- Keeps the saw chain from dropping off the drive sprocket of a harvester head, and holds the sprocket on its shaft.
- Datum: shaft axis, lower face of the sprocket.
- Sprocket: 56 mm radius; the chain on it reaches 65 mm.
- Shaft end: M10 thread, left-hand.
- The shaft turns at up to 6,500 rpm.
- The part must come out through a 140 mm hole in the floor below. The bar's clamp begins 92 mm from the axis.
- Oil, chips and water all round.
- 300 a year, plus spares.

A disc that turns with the sprocket does not rub on the chain, as a fixed guard would. Its radius is 66 mm: 1 mm more than the chain, so a slack loop rests on it, and 4 mm less than the floor's hole, so it can be changed from below. The bar clamp is 26 mm away.

Six millimetres of S355 is ample for the speed. The edge runs at 45 m/s, and the stress at the small central hole is 0.825 × 7,850 × 45² = 13 MPa.

The single 11 mm hole takes the M10 screw, which clamps disc and sprocket together against the shaft. Removing one screw frees both.

It is laser cut, tumbled to take off the burr that would otherwise nick the chain or a hand, and zinc plated.

CAD program (CadQuery, mm):

```python
"""Chain catcher. z = 0 is its own lower face; the sprocket's lower face, the datum, bears on its top at z = 6."""

import cadquery as cq

LID_T = 6
SPROCKET_R = 56

result = cq.Workplane("XY").circle(SPROCKET_R + 10).circle(11 / 2).extrude(LID_T)
```
